- Keeps fingers and feet from the blade of a robotic mower, yet lets standing grass in as it drives forwards or backwards. A 12 mm test finger held level must not get through from any side.
- Datum: ground under the blade axis; x across, y along.
- Blade: 240 mm across, between z 34 and z 42 over its height settings.
- Fixed to the housing's flat underside at z 52, which has bosses for 3.5 mm screws on radius 112, at 0, 75, 105, 180, 255 and 285 degrees from x.
- Neighbours: wheels from x ±132 outward; a round plate 130 mm across in the middle; sensors 20 mm across on radius 155; a fuse holder 18 mm across at x 30, y 147.
- Knocks from stones and roots, wet grass, sun at the edges. 8,000 a year.

Grass enters only at the two ends, so the sides can be shut. There a skirt stands 4 mm outside the blade circle and reaches down to z 30, which is 4 mm below the lowest blade plane.

Each end has a comb of 18 tines at 12 mm pitch. They are 4 mm thick at the root and 3.5 mm at the foot, so the gaps are 8 to about 8.7 mm across. Between the outermost two at each side, which are staggered, it is 9.9 mm. The tines are 14 mm deep along the mower at the root, which makes them stiff against a root or stone met head on.

Their thickness is for the push of a finger sideways. With polypropylene at 1,400 MPa, about 10 N at the foot would bend a tine of 2.6 mm at the root and 2.1 mm at the foot by 1 mm, and two such neighbours that each gave so much would let the 12 mm finger through; between the outermost two, 4 N on each would be enough. With the thicker tines it takes about 65 and 45 N. Whether a push can still spread them is to be tested.

A flat ring from radius 106 to 139 joins everything and takes the six screws. It is trimmed at x ±128.5, 3.5 mm short of the wheels.

Unfilled polypropylene bends rather than chips. It must be a black, UV-stabilised grade, for plain polypropylene turns brittle in the sun. With all walls drafted downward, a plain two-plate mould makes it. The tines are thicker than the 3 mm ring, so its top may sink a little over them, but that face lies hidden against the housing.

The part in CadQuery (millimetres):

```python
"""Blade guard. A ring under the tub: a skirt down past the blade at each side, and at each end a comb that lets grass in and keeps fingers out."""

import math
import cadquery as cq

sides = (1, -1)
tub_z = 52
blade_d = 240
blade_z = 37
height_step = 3
cutter_end_z = blade_z - height_step
guard_r, guard_wall, guard_foot_z = blade_d / 2 + 4, 3, cutter_end_z - 4
guard_rings, guard_half, skirt_half = (106, 139), 128.5, 65
tine_pitch, tine_count, tine_thick, tine_length = 12, 18, 4, (14, 9)  # thick at the root, against a finger that would spread them
guard_screw_r, guard_screw_angles = 112, (0, 75, 105, 180, 255, 285)


def sin(angle):
    return math.sin(math.radians(angle))


def cos(angle):
    return math.cos(math.radians(angle))


def polar(r, angles):
    return [(r * cos(angle), r * sin(angle)) for angle in angles]


guard_screws = polar(guard_screw_r, guard_screw_angles)

under, (inner, outer) = tub_z - guard_wall, guard_rings
drop = guard_foot_z - under

# skirt, kept at the two sides, its ends drafted 1 degree
draft = -drop * math.tan(math.radians(1))
skirt_sides = (
    cq.Workplane("XY", origin=(0, 0, under))
    .rect(2 * outer, 2 * skirt_half)
    .workplane(offset=drop)
    .rect(2 * (outer - draft), 2 * (skirt_half - draft))
    .loft()
)
skirt = (
    cq.Workplane("XZ")
    .polyline([(guard_r, under), (guard_r + guard_wall + 0.2, under), (guard_r + guard_wall - 0.3, guard_foot_z), (guard_r + 0.4, guard_foot_z)])
    .close()
    .revolve(360, (0, 0, 0), (0, 1, 0))
    .intersect(skirt_sides)
)

# ring
plane = cq.Workplane("XY", origin=(0, 0, under))
ring = (
    plane.circle(outer)
    .circle(inner)
    .extrude(guard_wall)
    .intersect(plane.rect(2 * guard_half, 2 * outer + 2).extrude(guard_wall))
    .cut(plane.pushPoints(guard_screws).circle(1.95).extrude(guard_wall))
)

# comb
back = 0.4
tine = (
    cq.Workplane("XY", origin=(0, 0, under))
    .moveTo(0, tine_length[0] / 2)
    .rect(tine_thick, tine_length[0])
    .workplane(offset=drop)
    .moveTo(0, back + tine_length[1] / 2)
    .rect(tine_thick - 0.5, tine_length[1])
    .loft()
)
across = [(k - (tine_count - 1) / 2) * tine_pitch for k in range(tine_count)]
places = [
    cq.Location((x, sy * math.sqrt(guard_r**2 - (abs(x) - tine_thick / 2) ** 2), 0), (0, 0, 1), 90 - 90 * sy)
    for x in across
    for sy in sides
]
tines = cq.Workplane("XY").pushPoints(places).eachpoint(lambda loc: tine.val().moved(loc))

result = ring.union(skirt).union(tines)
```
